- Side connection on a high-vacuum valve body, through which a chamber is pumped down before the main valve opens.
- Measured from the valve body's vertical axis:
  - body wall from 116 to 120 mm radius, with a round hole cut to suit the stub;
  - a moving disc of 112 mm radius passes the hole inside;
  - KF40 sealing face (ISO 2861, flange 55 mm) at 181.1 mm.
- The next valve on the line has a 34 mm bore; don't be narrower.
- About 65 N of valves and piping hangs 250 mm from the axis. Under vacuum, the bellows in the vertical line below the next valve pulls down there with about 140 N more.
- High vacuum inside, air outside; permanently leak-tight at the body.
- 120 needed yearly.

A KF40 flange with a short neck comes off the lathe in one piece from 60 mm bar of 304, which leaves a single weld, at the valve body.

The neck is 42.4 mm outside and 38.4 mm inside, so it is wider than the next valve. Its 2 mm wall is ample: weight and bellows together, 205 N at 130 mm from the body's wall, make 27 N m, or about 11 MPa.

The inner end is cut square, 114 mm from the axis. At the sides of the hole the body's bore has curved back to that same 114 mm, so the square end fills the hole all round and needs no shaped cut. In the middle it stands 2 mm into the bore and still clears the disc by 2 mm. The whole stub is 67.1 mm long.

The part in build123d (millimetres):

```python
"""Bypass stub. Its origin is on the KF40 sealing face, 181.1 mm from the valve body's axis; z runs toward that axis."""

import math
from collections import namedtuple
from build123d import *

Ring = namedtuple("Ring", "bore cord")
Klein = namedtuple("Klein", "outside recess ring ring_bore clamp_bore clamp_outside")


def tan(angle):
    return math.tan(math.radians(angle))


KF40 = Klein(55, 41.2, Ring(42, 5), 38.5, 47, 64)
KF_RIM = 3
KF_RECESS = 2.5
KF_TAPER = 15
KF_WEB = 3.9
KF_LEG = 65
LINE_Y = -250
STUB_Y = LINE_Y + KF_LEG + KF_WEB
BYPASS_END = 114
LINE_D = 42.4
LINE_BORE = 38.4


def turn(profile, mode=Mode.ADD, on=Plane.XY):
    """Revolves (radius, height) or (radius, height, corner radius) points about the plane's normal."""
    revolve(outline(profile, Plane(on.origin, on.x_dir, -on.y_dir)), Axis(on.origin, on.z_dir), mode=mode)


def outline(points, on=Plane.XY):
    with BuildSketch(on) as sketch:
        with BuildLine():
            Polyline(*[point[:2] for point in points], close=True)
        make_face()
        for x, y, radius in (point for point in points if len(point) == 3):
            fillet(sketch.vertices().sort_by_distance((x, y, 0))[0], radius)
    return sketch.sketch


def kf_flange(size, tube, bore, face=0, way=1):
    """The profile of an ISO 2861 flange from the bore round to the tube, which runs off along way."""
    back = KF_RIM + (size.outside - tube) / 2 * tan(KF_TAPER)
    points = [(bore, KF_RECESS), (size.recess, KF_RECESS), (size.recess, 0), (size.outside, 0), (size.outside, KF_RIM), (tube, back)]
    return [(d / 2, face + way * z) for d, z in points]


tube = LINE_D
bore = LINE_BORE
length = -STUB_Y - BYPASS_END

with BuildPart() as piece:
    turn([*kf_flange(KF40, tube, bore), (tube / 2, length), (bore / 2, length)])

result = piece.part
```
